Wires run along the axis of a robot arm's hollow joint. Between them and the motor's shaft, which spins at up to 2880 rpm, we need a tube that turns with the joint's output, ±175°. It also drives the output's encoder ring.

Zero is the outer face of the output flange, and distances run inward. The flange is 4 mm thick there with a 27.04 mm bore. The spinning shaft behind it has a 29 mm bore and ends before 98 mm. An encoder ring, bore 25 mm, 4 mm wide, sits from 99.5 to 103.5 mm and grips the tube with one M2 set screw. A ball bearing, 25 mm bore and 4 mm wide, sits from 104 to 108 mm. Outside zero there is 5 mm of free depth within a 40 mm circle.

The bundle is 4 mm thick, but leave at least 20 mm of bore for threading plugs. The torque is only the bearing's drag. 400 a year.

The body is 27 mm outside, which leaves 1 mm all round inside the spinning shaft. The bore is 23 mm throughout, so the wall is 2 mm.

At the flange end a collar 31 mm across and 1.5 mm thick seats on the outer face. The flange's bore is only 4 mm long, too short to square a 108 mm tube by itself, so the collar does that and the joint is bonded.

At the far end the outside steps down to 24.98 mm over the last 8.5 mm. The step is the stop for the encoder ring, and the bearing runs on the same diameter. The wall there is 1 mm, enough for a bearing that carries only the tube. The encoder ring's set screw presses on it too, so tighten that only lightly, with thread lock: it has nothing but the ring to turn.

I turn it from thick-walled 6061-T6 tube, so the bore needs no deep drilling. All the diameters share one axis, which the encoder needs.

CAD program (FreeCAD, mm):

```python
"""Large cable tube. Its collar squares it on the output flange; its far end has a shoulder for the encoder ring, and runs in a bearing.
The flange's outer face, the brief's zero, is at z = 25 here, and inward is -z."""

import FreeCAD as App
import Part
from FreeCAD import Vector


class LARGE:
    face = 21
    low = -33.5
    stack = 13
    winding = 5.5
    brake = 12
    tube = 27
    journal = 25


RING_T = 4
SPIDER_T = 4


def turned(points):
    """A revolved outline of (radius, height) points."""
    outline = [Vector(x, 0, z) for x, z in points]
    face = Part.Face(Part.makePolygon(outline + outline[:1]))
    return face.revolve(Vector(0, 0, 0), Vector(0, 0, 1), 360)


def shelf_z(j):
    return j.low - 4 - j.stack - j.winding


def hub_end(j):
    return shelf_z(j) - j.brake - 3


def spider_z(j):
    """The back of the plate that carries the cable tube's bearing."""
    return hub_end(j) - 8 - SPIDER_T


j = LARGE

bore, journal, r, shoulder, top = j.journal / 2 - 1, j.journal / 2 - 0.01, j.tube / 2, spider_z(j) + SPIDER_T + 0.5 + RING_T, j.face + 4
tube = turned([(bore, spider_z(j)), (journal - 0.3, spider_z(j)), (journal, spider_z(j) + 0.3), (journal, shoulder), (r, shoulder), (r, top), (r + 2, top), (r + 2, top + 1.5), (bore, top + 1.5)])

result = tube
Part.show(result)
```
